Each rear corner of a 63 kg guide robot rolls on a bought swivel caster, which needs a seat above the floor plate. Datum: the swivel axis, at floor level.

- Caster: top of its plate at 92 mm, four M6 holes on a 46 mm square. Its wheels sweep a radius of 60 mm.
- Floor plate: top face at 44 mm. It ends 61 mm ahead of the axis and has two 5.5 mm holes 81 mm ahead, 18 mm to either side.
- Two 16 mm posts, tapped M6, come down from the deck 46 mm ahead of and behind the axis. Their length follows this part.
- Room: 50 mm toward the robot's middle, 65 mm behind the axis.
- Load, leaning back on a sill: 310 N up at the wheel, 22 mm behind the axis, with 270 N rearward at 32 mm height. Knocks at speed are harder.
- Dry halls; 400 a year.

The seat must step up from 44 to 92 mm without entering the caster's 60 mm sweep. One strip does it: 3 mm steel, 66 mm wide, laser cut and bent twice. Its upright stands 62 mm ahead of the axis, and its top runs back to 57 mm, past the rear post.

The load turns the top with 310 N x 22 mm + 270 N x 61 mm = 23 N m. Over the posts' 92 mm that adds 253 N to half of the 310 N, so the rear post takes 408 N. Its lever to the caster screws is 23 mm. The section there, less two holes, is 52.8 x 3 mm, which gives about 118 MPa.

S355 keeps two thirds of its yield for knocks. The inside bend radius is 6 mm, twice the thickness, to spare the outer skin. The foot has two 6.4 mm holes for M5 clinch nuts, so the screws come from below.

CAD program (CadQuery, mm):

```python
"""Caster bracket. It stands on the floor plate and hangs on two posts.

The origin lies on the swivel axis at the top of the floor plate, 44 mm above the floor; -Y is ahead.
"""

import cadquery as cq

PLATE_T = 4
PLATE_Z = 40
PLATE_TOP = PLATE_Z + PLATE_T
CLEAR = {3: 3.4, 4: 4.5, 5: 5.5, 6: 6.6}
CLINCH = {3: (4.2, 6.3, 1.5), 4: (5.4, 7.9, 2), 5: (6.4, 8.7, 2), 6: (8.7, 11, 4)}  # hole, body, height


def pair(x, *rest):
    return [(-x, *rest), (x, *rest)]


def four(x, y):
    return pair(x, -y) + pair(x, y)


CASTER_H = 92
CASTER_HOLES = four(23, 23)
BEAM_T = 3
BEAM_TOP = CASTER_H + BEAM_T
BRACKET_W, BRACKET_LEG, BRACKET_FOOT, BRACKET_TAIL, BRACKET_R = 66, 65, 91, 57, 2 * BEAM_T
BRACKET_SCREWS, BRACKET_POSTS = pair(18, -81), [(0, -46), (0, 46)]


def holes(points, d, depth):
    return cq.Workplane("XY").pushPoints(points).circle(d / 2).extrude(depth)


height = BEAM_TOP - PLATE_TOP
y, z = BRACKET_LEG - BEAM_T, height - BEAM_T
inside, outside = BRACKET_R, BRACKET_R + BEAM_T  # bend radii

bracket = (
    cq.Workplane("YZ")
    .moveTo(-BRACKET_FOOT, 0)
    .lineTo(-y - outside, 0)
    .tangentArcPoint((outside, outside))
    .lineTo(-y, z - inside)
    .tangentArcPoint((inside, inside))
    .lineTo(BRACKET_TAIL, z)
    .lineTo(BRACKET_TAIL, height)
    .lineTo(-y + inside, height)
    .tangentArcPoint((-outside, -outside))
    .lineTo(-BRACKET_LEG, outside)
    .tangentArcPoint((-inside, -inside))
    .lineTo(-BRACKET_FOOT, BEAM_T)
    .close()
    .extrude(BRACKET_W / 2, both=True)
    .cut(holes(CASTER_HOLES + BRACKET_POSTS, CLEAR[6], height))
    .cut(holes(BRACKET_SCREWS, CLINCH[5][0], height))
)

result = bracket
```
